The scrubbing surface of a pool robot's brush wears out, and the owner must replace it on the robot without tools. It covers a rotating plastic core that tapers from 51 mm diameter at 4.5 mm from the robot's middle to 48.4 mm at 131 mm; the core has three lengthwise keys, 1.5 mm high and narrowing over the same length from 4 mm to 1.35 mm wide, at 90, 180 and 270 degrees, and at 0 degrees three windows of 24.6 × 7.4 mm through its 2.2 mm wall, centred at 30, 68 and 106 mm. The pool floor lies 48.8 mm below the axis and a fixed hood 52.5 mm from it, the brush turns at about 144 rpm with up to 0.3 N·m, in chlorinated water, and 40,000 are needed a year besides spares.

To come off without dismantling the brush, the sleeve is open along one line. It wraps round the core, and tabs along both edges of the 2.4 mm slit hook into the three windows. Each tab is 24 mm long, with a 1.5 mm toe that lies under the core's wall.

The bore is 0.6 mm smaller in radius than the core, so the rubber grips. Three grooves fit over the keys and carry the torque, so the tabs only hold the sleeve shut.

EPDM withstands chlorinated water and is soft enough to peel off the mould's core through the slit. The 24 fins are 3 mm thick at the root and 1.8 mm at the tip, so the bending spreads along them. They are moulded to 49.3 mm radius; stretched over the core they reach 49.9 mm, which is 1.1 mm into the floor and 2.6 mm clear of the hood. The slit falls between two fins.

CAD program (FreeCAD, mm):

```python
"""Brush sleeve. Wrapped round its core and hooked in, so that it is changed on the robot, without tools."""

import math
import FreeCAD as App
import Part
from FreeCAD import Vector

DRAFT = 0.6
SLOPE = math.tan(math.radians(DRAFT))
BRUSH_R, SLEEVE_R, SLEEVE_FROM, SLEEVE_TO, FINS, FIN_BEVEL = 49.3, 29, 4.5, 131, 24, 9  # stretched over its core, each fin reaches 1 below the tracks and is bent back
CORE_R = 25.5
CORE_WALL = 2.2
CORE_KEYS = (90, 180, 270)
SLEEVE_GRIP = 0.6
SLIT, TABS, TAB_L, TAB_T, TAB_TOE = 2.4, (30, 68, 106), 24, 2.5, 1.5  # the sleeve is open between two fins, and hooks into the core
SIDES = (1, -1)  # left, right
AXIS = Vector(0, 0, 1)


def block(x0, x1, y0, y1, z0, z1):
    return Part.makeBox(x1 - x0, y1 - y0, z1 - z0, Vector(x0, y0, z0))


def polygon(points):
    """A closed wire through the points."""
    return Part.makePolygon([Vector(*p) for p in points + points[:1]])


def rib(outline, root):
    """A rib in the xz plane through the outline (x, z), which thins away from the height of its first point."""
    wires = [polygon([(x, s * (root / 2 - abs(z - outline[0][1]) * SLOPE), z) for x, z in outline]) for s in SIDES]
    return Part.makeLoft(wires, True, True)


def core_r(z):
    return CORE_R - (z - SLEEVE_FROM) * SLOPE


def core_keys():
    key = rib([(CORE_R - 1, SLEEVE_FROM), (CORE_R + 1.5, SLEEVE_FROM), (core_r(SLEEVE_TO) + 1.5, SLEEVE_TO), (core_r(SLEEVE_TO) - 1, SLEEVE_TO)], 4)
    return [key.rotated(Vector(0, 0, 0), AXIS, angle) for angle in CORE_KEYS]


def sleeve_tab(z, s):
    """The section of a tab on side s of the slit; its toe lies under the core's wall."""
    edge, back, toe = SLIT / 4, SLIT / 2 + TAB_T, SLIT / 2 + TAB_T + TAB_TOE  # the edge reaches into the slit, which trims it
    catch = math.sqrt((core_r(z) - CORE_WALL) ** 2 - toe ** 2)
    return polygon([(r, s * w, z) for r, w in ((SLEEVE_R - 2, edge), (SLEEVE_R - 2, back), (catch, back), (catch, toe), (catch - 1, toe), (catch - 3.5, back - 0.5), (catch - 3.5, edge))])


height = SLEEVE_TO - SLEEVE_FROM
base = Vector(0, 0, SLEEVE_FROM)
sleeve = Part.makeCylinder(SLEEVE_R, height, base)
sleeve = sleeve.cut(Part.makeCone(CORE_R - SLEEVE_GRIP, core_r(SLEEVE_TO) - SLEEVE_GRIP, height, base))

# the bevels run on to the foot of the fin, whose ends are then cut flat
foot = SLEEVE_R - 1
rise = (BRUSH_R - foot) * FIN_BEVEL / (BRUSH_R - SLEEVE_R - 7)
outline = [(foot, SLEEVE_FROM + FIN_BEVEL - rise), (BRUSH_R, SLEEVE_FROM + FIN_BEVEL), (BRUSH_R, SLEEVE_TO - FIN_BEVEL), (foot, SLEEVE_TO - FIN_BEVEL + rise)]
fin = Part.makeLoft([polygon([(r, s * (1.5 - (r - foot) / 35), z) for r, z in outline]) for s in SIDES], True, True)
fin = fin.common(block(0, BRUSH_R + 1, -3, 3, SLEEVE_FROM, SLEEVE_TO))
fins = [fin.rotated(Vector(0, 0, 0), AXIS, (180 + 360 * i) / FINS) for i in range(FINS)]

tabs = [Part.makeLoft([sleeve_tab(z + t * TAB_L / 2, s) for t in SIDES], True, True) for z in TABS for s in SIDES]

sleeve = sleeve.multiFuse(fins + tabs)
for key in core_keys():
    sleeve = sleeve.cut(key)
sleeve = sleeve.cut(block(0, SLEEVE_R + 1, -SLIT / 2, SLIT / 2, SLEEVE_FROM, SLEEVE_TO))

result = sleeve.removeSplitter()
Part.show(result)
```
